To unlock a prosthetic knee the wearer pulls a cord, and this piece turns that pull into 16° of rotation of the 8 mm lock shaft. From the shaft's axis and the knee's middle plane: upright 2.6 mm holes cross the shaft's ends 21.6 mm to each side and 0.75 mm behind the axis, each with an M3 set screw from the front. The cheeks between them are 39.6 mm wide, and the ears above are 50 mm wide. Round each end of the shaft a pocket of 5.2 mm radius is sunk into the ear, as deep as the cheek, and the tips must turn inside it. The cord runs up behind the knee from a brass guide, 4 mm wide with a 2.6 mm bore. That guide must stay in the middle even when pulled sideways, about 27 mm behind and 22 mm below the axis, where the folded knee leaves it room. Allow 15 N on the cord, with sweat and rain. We build 1,500 knees a year.

Wire does this in one piece with no joints, and a bending form is cheap. I use 2.5 mm stainless 301, which enters the 2.6 mm holes. With 15 N at a lever of about 34 mm each leg bends with 0.25 N m, or 170 MPa, so the wire stays springy and straight.

The legs reach 4.8 mm above the axis, just through the shaft, and are chamfered to find their holes. The 0.7 mm chamfer also lets them turn: a square tip would reach 5.2 mm from the axis and rub on the pocket's wall, but the chamfered one reaches 5.0 mm and clears it by 0.2 mm. They hang 43.2 mm apart, which clears the cheeks and stays inside the ears. At 9 mm below the axis they turn rearward.

The crossbar dips in two steps to a flat floor, 9 mm between its corners. The guide turns freely on that floor, but the bend at each end stops it, so a sideways pull cannot drag it along. It has to be threaded on after the fourth of the eight bends; the last four shut it in. All bends have the same 5 mm radius on the centre line.

The model, in OpenSCAD:

```openscad
// Bail.

$fn = 96;

bail_hole_y = 0.75;
wire_d = 2.5;
bail_w = 43.2;
bail_bend_r = 5;
bail_tip = 4.8;
bail_knee = -9;
bail_tip_chamfer = 0.7;
bail_corner_y = 17.8;
bail_corner_z = -16.1;
// a dip keeps the cord under the socket's adapter, which comes down behind the shin when the knee is fully folded
bail_dip_w = 15;
bail_dip_y = 25;
bail_dip_z = -16.8;
// the cord's guide is captive between the two bends of the dip's floor
bail_seat_w = 9;
bail_seat_y = 27.2;
bail_seat_z = -21.6;
bail_leg = [
    [bail_w / 2, bail_hole_y, bail_tip],
    [bail_w / 2, bail_hole_y, bail_knee],
    [bail_w / 2, bail_corner_y, bail_corner_z],
    [bail_dip_w / 2, bail_dip_y, bail_dip_z],
    [bail_seat_w / 2, bail_seat_y, bail_seat_z]
];
bail_corners = concat(
    bail_leg,
    [for (i = [len(bail_leg) - 1 : -1 : 0]) [-bail_leg[i].x, bail_leg[i].y, bail_leg[i].z]]
);

function unit(v) = v / norm(v);

// The vector v, turned by the angle a about a unit axis.
function turn(v, axis, a) =
    v * cos(a) + cross(axis, v) * sin(a) + axis * (axis * v) * (1 - cos(a));

// A circle of points about p, square to the direction dir; side points to its first point.
function ring(p, dir, side, r) =
    [for (k = [0 : $fn - 1]) p + r * (side * cos(k * 360 / $fn) + cross(dir, side) * sin(k * 360 / $fn))];

// A wire that is bent at each corner, with chamfered tips. It starts square to the x axis.
module bent_wire(corners, radius, d, tip_chamfer) {
    last = len(corners) - 1;
    dirs = [for (i = [0 : last - 1]) unit(corners[i + 1] - corners[i])];
    axes = [for (i = [0 : last - 2]) unit(cross(dirs[i], dirs[i + 1]))];
    angles = [for (i = [0 : last - 2]) acos(dirs[i] * dirs[i + 1])];

    // the same side of the wire, followed through the bends
    sides = [
        for (i = 0, side = [1, 0, 0];
             i < last;
             side = i < last - 1 ? turn(side, axes[i], angles[i]) : side, i = i + 1)
            side
    ];

    tip_r = d / 2 - tip_chamfer;
    first_dir = dirs[0];
    last_dir = dirs[last - 1];
    last_side = sides[last - 1];

    rings = concat(
        [
            ring(corners[0], first_dir, sides[0], tip_r),
            ring(corners[0] + first_dir * tip_chamfer, first_dir, sides[0], d / 2)
        ],
        [
            for (i = [0 : last - 2])
                let (
                    inward = dirs[i],
                    lead = radius * tan(angles[i] / 2),
                    to_centre = cross(axes[i], inward),
                    centre = corners[i + 1] - inward * lead + to_centre * radius,
                    steps = ceil(angles[i] * $fn / 360)
                )
                for (k = [0 : steps])
                    let (a = angles[i] * k / steps)
                    ring(centre - radius * turn(to_centre, axes[i], a),
                         turn(inward, axes[i], a), turn(sides[i], axes[i], a), d / 2)
        ],
        [
            ring(corners[last] - last_dir * tip_chamfer, last_dir, last_side, d / 2),
            ring(corners[last], last_dir, last_side, tip_r)
        ]
    );

    n = $fn;
    top = len(rings) - 1;
    polyhedron(
        points = [for (r = rings) for (p = r) p],
        faces = concat(
            [[for (k = [0 : n - 1]) k]],
            [
                for (i = [0 : top - 1]) for (k = [0 : n - 1])
                    let (next = (k + 1) % n)
                    [i * n + next, i * n + k, (i + 1) * n + k, (i + 1) * n + next]
            ],
            [[for (k = [n - 1 : -1 : 0]) top * n + k]]
        ),
        convexity = 6
    );
}

bent_wire(bail_corners, bail_bend_r, wire_d, bail_tip_chamfer);
```
